- The part closes the open mouth of a plastic bell that floats on disinfectant and works a level valve. No liquid may get in, or the bell gets heavy and the level drifts.
- Bell: mouth down, 54 mm bore at the rim, narrowing to 53.3 mm at its roof, 30 mm up.
- The bell floats with its rim about 7 mm under the surface, and tilts by up to 12° either way.
- It must stay in by itself, and add no more than 2 g.
- Always wet; rinsed between hires.
- 600 a year.

Air trapped in an open bell would hold for a while, but it escapes when the bell tilts or is rinsed. A plug of closed-cell foam keeps the space that it fills for good, even if its edge leaks a little.

The plug is a disc. It's 55 mm across, 1 mm more than the mouth, so it's pressed in and held by its own spring, without glue that the disinfectant could attack. At 30 mm thick it fills the bell to its roof. A 12 mm disc would reach 5 mm above the normal waterline, but 18 mm of air would stay above it, and if its edge leaked, up to 40 ml of liquid could get in there when the bell is rinsed. A thin strip held beside it lets the air out as it's pressed in, and is then pulled out.

The disc has 71 cm³. At 30 kg/m³ it would weigh 2.1 g, which is over the limit, so the foam is of 25 kg/m³ or less: 1.8 g at most. It's stamped from sheet with a steel-rule die, which costs little for a round shape.

The model, in CadQuery:

```python
"""Float. Closed-cell foam, 25 kg/m3 or less, that fills the bell."""

import cadquery as cq

WALL = 3

BELL_D = 60
FLOAT_T = 30  # up to the bell's roof, so that no liquid can gather above the foam
d = BELL_D - 2 * WALL + 1
length = FLOAT_T

result = cq.Workplane("XY").circle(d / 2).extrude(length)
```
